The 8 kg tail drive of a survey submersible is held 258 mm behind a plastic frame ring by four of these members, set 90° apart on an 80 mm radius. Each ends against a 9 mm hole, in the 20 mm thick ring at one end and in the drive's 10 mm aluminium flange at the other, and passes through a 16.5 mm bore in a foam block. The space floods with sea water, zinc anodes stand on the drive's flange, the drive should sag by less than 0.5 mm on deck, and the shop makes twenty a year.

Each member is a plain pillar between two flat faces, so it starts as hexagon bar, sawn and then faced, drilled and tapped in the lathe. Across flats it is 14 mm, which gives 16.2 over the corners and just passes the foam's 16.5 mm bore. The flats also take a spanner while the screw at the ring is tightened.

Four such bars, held square at both ends, let the drive drop by 78 × 258³/(4 × 12 × 69,000 × 2,309) = 0.18 mm.

Anodised 6061-T6 matches the flange it touches. Anodising insulates, so the bar's threads are plugged in the bath and the flange is bared under the screw's head. The end screw then connects the bar to the flange's anodes, which protect it too; stainless steel here would draw on them. Each end has an M8 thread 18 mm deep, more than two diameters, because aluminium threads are weaker than the screws.

The part in build123d (millimetres):

```python
"""Frame rod."""

from collections import namedtuple
from functools import cache
from build123d import *

UP = (0, 0, 1)
DOWN = (0, 0, -1)
PITCH = {3: 0.5, 4: 0.7, 5: 0.8, 6: 1, 8: 1.25}
Bore = namedtuple("Bore", "at along d depth tap thread pitch sink ream", defaults=(0, 0, 0, 0, 0))


def tapped(at, along, size, thread, depth=None, pitch=None):
    pitch = pitch or PITCH[size]
    return Bore(at, along, round((size - pitch) * 20) / 20, depth or thread + 3 * pitch, size, thread, pitch)


def drilled(holes, lead=1.5):
    """What drill, reamer, tap and countersink take away; depths are to the end of the full diameter."""
    cutters = []
    for h in holes:
        r, mouth = h.d / 2, (h.tap or h.ream or h.d) / 2
        points = [(0, -lead), (h.sink / 2 + lead, -lead), (mouth, h.sink / 2 - mouth)] if h.sink else [(0, -lead), (mouth, -lead)]
        points += [(mouth, h.thread), (r, h.thread), (r, h.depth)] if h.tap else [(mouth, h.depth)]
        section = Face(Wire.make_polygon([(a, 0, b) for a, b in [*points, (0, h.depth + 0.3 * h.d)]]))
        cutters.append(Solid.revolve(section, 360, Axis.Z).moved(Plane(h.at, z_dir=h.along).location))
    return cutters


HEX = 14
HEX_THREAD = 18
ROD_L = 258


def pillar(length, ends):
    with BuildPart() as bar:
        with BuildSketch():
            RegularPolygon(HEX / 2, 6, major_radius=False)
        extrude(amount=length)
        add(drilled([tapped((0, 0, z), DOWN if z else UP, 8, HEX_THREAD) for z in ends]), mode=Mode.SUBTRACT)
    return bar.part


@cache
def make_frame_rod():  # of aluminium: its screw bonds it to the drive's flange and its anodes
    return pillar(ROD_L, [0, ROD_L])


result = make_frame_rod()
```
